A depth camera looks forward from the nose of an indoor robot and is held by two M3 screws at y ±24, z 110, against a face at x 204 (origin on the floor, midway between the driven wheels). Its mount stands on a steel plate with its top at z 72 and is held by two M6 screws, put in from above at x 182, y ±28, which also pull up a ballast bar below. A 2 mm rib will be welded into the mount at y 0. Hirers will bump the camera: allow 150 N rearward at its screws. 400 mounts a year.

Camera face and screws are 22 mm apart in x, so the mount needs a foot that runs back from its upright. I bend it from 2 mm S235 to a C: foot, a 70 mm wide face, and a lip at z 123 that stiffens the top edge.

The lip ends at x 187. An M6 head at x 182 reaches just that far, so the screws still go in from above.

The 150 N act 37 mm above the foot, which makes 5.6 N m. At the screw line the 82 mm wide foot loses two 6.6 mm holes, and the stress is 121 MPa, without counting the rib. Yield is 235 MPa. The blank is laser cut with all its holes, since none needs to be closer than its clearance allows.

The model, in build123d:

```python
"""Nose bracket."""

from math import acos, sin, tan
from build123d import *

RIGHT, LEFT = -1, 1
SIDES = (RIGHT, LEFT)
SHEET = 2
CLEAR = {3: 3.4, 4: 4.5, 5: 5.5, 6: 6.6, 8: 9}  # clearance holes, ISO 273
APRON = 72
BRACKET_X, BRACKET_W, BRACKET_TOP, BRACKET_LIP_X, BRACKET_FOOT = 204, 70, 123, 187, (174, 195, 82)
BRACKET_HOLE_Y, BRACKET_HOLE_Z = 24, 110
BRACKET_SCREW_X, NOSE_HOLES = 182, [(0, side * 28) for side in SIDES]
BRACKET_SCREWS = [(BRACKET_SCREW_X, y) for _, y in NOSE_HOLES]


def rounded(corners):
    """A face through corners (x, y) or (x, y, radius)."""
    points, ends = [Vector(*c[:2]) for c in corners], []
    for k, (corner, p) in enumerate(zip(corners, points)):
        r = corner[2] if len(corner) > 2 else 0
        a, b = (points[k - 1] - p).normalized(), (points[(k + 1) % len(points)] - p).normalized()
        half = acos(a.dot(b)) / 2
        ends.append((p + a * (r / tan(half)), p + (a + b).normalized() * (r / sin(half) - r), p + b * (r / tan(half))) if r else (p,))
    edges = [Edge.make_three_point_arc(*e) for e in ends if len(e) == 3]
    edges += [Edge.make_line(a[-1], b[0]) for a, b in zip(ends, ends[1:] + ends[:1]) if (a[-1] - b[0]).length > 1e-6]
    face = Face(Wire.combine(edges)[0])
    return face if face.normal_at().Z > 0 else -face


def folded(line, t):
    """The section of a sheet of thickness t, lying left of the line and bent at an inside radius of t."""
    points, near, far = [Vector(*p) for p in line], [], []
    ways = [(b - a).normalized() for a, b in zip(points, points[1:])]
    for p, a, b in zip(points, ways[:1] + ways, ways + ways[-1:]):
        turn, across = a.cross(b).Z, Vector(-a.Y - b.Y, a.X + b.X) * (t / (1 + a.dot(b)))
        radii = (0, 0) if abs(turn) < 1e-9 else (2 * t, t) if turn > 0 else (t, 2 * t)
        near.append((p.X, p.Y, radii[0]))
        far.append((p.X + across.X, p.Y + across.Y, radii[1]))
    return rounded(near + far[::-1])


heel, toe, foot_w = BRACKET_FOOT
with BuildPart() as part:
    with BuildSketch(Plane.XZ):
        add(folded([(toe, APRON), (BRACKET_X, APRON), (BRACKET_X, BRACKET_TOP), (BRACKET_LIP_X, BRACKET_TOP)], SHEET))
    extrude(amount=BRACKET_W / 2, both=True)
    with BuildSketch(Plane.XY.offset(APRON)):
        with Locations(((heel + toe) / 2, 0)):
            RectangleRounded(toe - heel, foot_w, 3)
        with Locations(*BRACKET_SCREWS):
            Circle(CLEAR[6] / 2, mode=Mode.SUBTRACT)
    extrude(amount=SHEET)
    with BuildSketch(Plane.YZ.offset(BRACKET_X)):
        with Locations(*[(side * BRACKET_HOLE_Y, BRACKET_HOLE_Z) for side in SIDES]):
            Circle(CLEAR[3] / 2)
    extrude(amount=-SHEET, mode=Mode.SUBTRACT)

result = part.part
```
